Each of two arbors in a mileage counter needs a wheel that a 6-leaf pinion drives at 20:6. That makes 1,200 wheels a year. They turn very slowly and carry next to no load, in oil and a little salt.

The datum is the arbor's shoulder, 5.7 mm across; distances run down from it. The wheel is pressed up to the shoulder on a knurled 4.54 mm seat that is 6 mm long.

The pinion has module 1.25, 20° pressure angle, profile shift 0.65 and a tip diameter of 10.95 mm, at 16.8 mm centres. Its leaves lie from 2.25 to 5.45 mm. Fixed on top of them, from 0.25 to 2.25 mm, is a larger wheel whose teeth reach to within 4.4 mm of your arbor's axis. Both arbor and pinion can float 0.3 mm in all.

The tight spot is the wheel above the pinion, which passes 4.4 mm from the arbor's axis. The hub has to rise beside it to reach the shoulder, so it is 8 mm across and clears those teeth by 0.4 mm.

The rim has to stay below that wheel and within the leaves. I put it from 3 to 5 mm, 2 mm thick. That leaves 0.75 mm above it and 0.45 mm of leaf below, more than the 0.3 mm the two can move against each other. The hub and bore are then 5 mm long, which holds the rim square.

Twenty teeth of module 1.25, with a slight negative shift of 0.1 to suit the centres, give 27.25 mm across. The teeth are plain involutes, so a stock hob cuts them.

The wheel is turned from free-cutting brass bar, with a 4.5 mm bore chamfered at both ends.

The part in CadQuery (millimetres):

```python
"""Count wheel. Z runs up from the rim's underside; the arbor's shoulder is at Z = 5."""

from math import acos, cos, pi, radians, sin, tan
import cadquery as cq

EDGE = 0.2

PRESSURE, BACKLASH = 20, 0.08
COUNT_WHEEL = dict(module=1.25, teeth=20, shift=-0.1, tip=27.25)
WHEEL_T = 2
WHEEL_L = 5
HUB_D = 8
SMALL_SEAT_D = 4.5


def toothed(module, teeth, shift, tip):
    """Involute outline with a tooth on +X."""
    pitch_r = module * teeth / 2
    base, root, tip = pitch_r * cos(radians(PRESSURE)), pitch_r + (shift - 1.25) * module, tip / 2
    thickness = module * (pi / 2 + 2 * shift * tan(radians(PRESSURE))) - BACKLASH

    def involute(r):
        angle = acos(min(base / r, 1))
        return tan(angle) - angle

    def flank(r, tooth, side):
        angle = 2 * pi * tooth / teeth + side * (thickness / 2 / pitch_r + involute(pitch_r) - involute(r))
        return r * cos(angle), r * sin(angle)

    foot = max(base, root + 0.3 * module)
    radii = [foot + (tip - foot) * f for f in (0, 0.1, 0.3, 0.6, 1)]
    outline = cq.Workplane("XY").moveTo(*flank(foot, 0, -1))
    for tooth in range(teeth):
        middle = 2 * pi * tooth / teeth
        gap = middle + pi / teeth
        outline = (
            outline
            .spline([flank(r, tooth, -1) for r in radii[1:]], includeCurrent=True)
            .threePointArc((tip * cos(middle), tip * sin(middle)), flank(tip, tooth, 1))
            .spline([flank(r, tooth, 1) for r in radii[-2::-1]], includeCurrent=True)
            .threePointArc((root * cos(gap), root * sin(gap)), flank(foot, tooth + 1, -1))
        )
    return outline.close()


bore = SMALL_SEAT_D
length = WHEEL_L

hub = cq.Workplane("XY").circle(HUB_D / 2).extrude(length)

result = (
    toothed(**COUNT_WHEEL)
    .extrude(WHEEL_T)
    .union(hub)
    .faces(">Z")
    .workplane(origin=(0, 0, 0))
    .hole(bore)
    .edges("%CIRCLE")
    .filter(lambda e: abs(e.radius() - bore / 2) < 1e-3)
    .chamfer(EDGE)
)
```
